- Closes the underside of a small instrument box and pulls its four walls square during gluing, so that the body matches a separately built lid.
- Datum: centre of the walls' lower edge. The wall frame measures 170 x 100 mm outside, with corners of 1.5 mm radius, and 154 x 80 mm inside.
- Front and back walls are 10 mm thick, end walls 8 mm. All are mahogany, with the grain running along each wall.
- Carries 35 N in all, through two blocks standing on the floor against the end walls.
- Stands on a ship's shelf, in air that turns damp and dry with the seasons. The edges stay in view.
- 300 a year.

The panel is mahogany like the walls, with its grain along the 170 mm side, so it moves together with front and back and can be glued to them. Across the grain it wants to move about 0.7 mm a year against the end walls. There it is only pinned, and quartersawn stock keeps the strain down.

It is routed from a planed board, 6 mm thick over the walls. A raised field of 153.8 x 79.8 mm, 1.5 mm high, drops inside the frame with 0.1 mm of clearance a side and squares it. The load stands close to the end walls, so it hardly bends the board.

Twelve 1 mm holes for 1.2 mm pins follow the middle of each wall's thickness. Each has a seat 0.8 mm deep, so the head can be sunk and filled. The outer edge is rounded to 1.5 mm.

The model, in CadQuery:

```python
"""Bottom, drawn upside down: the outer face is on z = 0 and the raised field points to -Z.

The walls' lower edge, the brief's datum, lies at z = -PANEL.
"""

import cadquery as cq

LENGTH = 170
DEPTH = 100
PANEL = 6
WALL, END_T = 10, 8  # thickness of the front and back walls, and of the end walls
SPIGOT, SPIGOT_PLAY = 1.5, 0.2  # each panel is rebated into its walls and squares them, so that lid and body match
ROOM_L = LENGTH - 2 * END_T
ROOM_W = DEPTH - 2 * WALL
SPIGOT_L, SPIGOT_W = ROOM_L - SPIGOT_PLAY, ROOM_W - SPIGOT_PLAY
CORNER_R = 1.5
BOTTOM_R = 1.5
PIN_HEAD = 1.8
PIN_PILOT = 1
PIN_SEAT = 0.8
PIN_PITCH = 42
PIN_X, PIN_Y = (LENGTH - END_T) / 2, (DEPTH - WALL) / 2
PANEL_PINS = [(k * PIN_PITCH, s * PIN_Y) for s in (-1, 1) for k in (-1.5, -0.5, 0.5, 1.5)]
PANEL_PINS += [(s * PIN_X, k * PIN_PITCH) for s in (-1, 1) for k in (-0.5, 0.5)]
edge_r = BOTTOM_R

board = (
    cq.Workplane("XY")
    .placeSketch(cq.Sketch().rect(LENGTH, DEPTH).vertices().fillet(CORNER_R))
    .extrude(-PANEL)
    .faces(">Z")
    .edges()
    .fillet(edge_r)
    .faces("<Z")
    .workplane()
    .rect(SPIGOT_L, SPIGOT_W)
    .extrude(SPIGOT)
    .faces(">Z")
    .workplane(origin=(0, 0, 0))
    .pushPoints(PANEL_PINS)
    .cboreHole(PIN_PILOT, PIN_HEAD, PIN_SEAT)
)

result = board
```
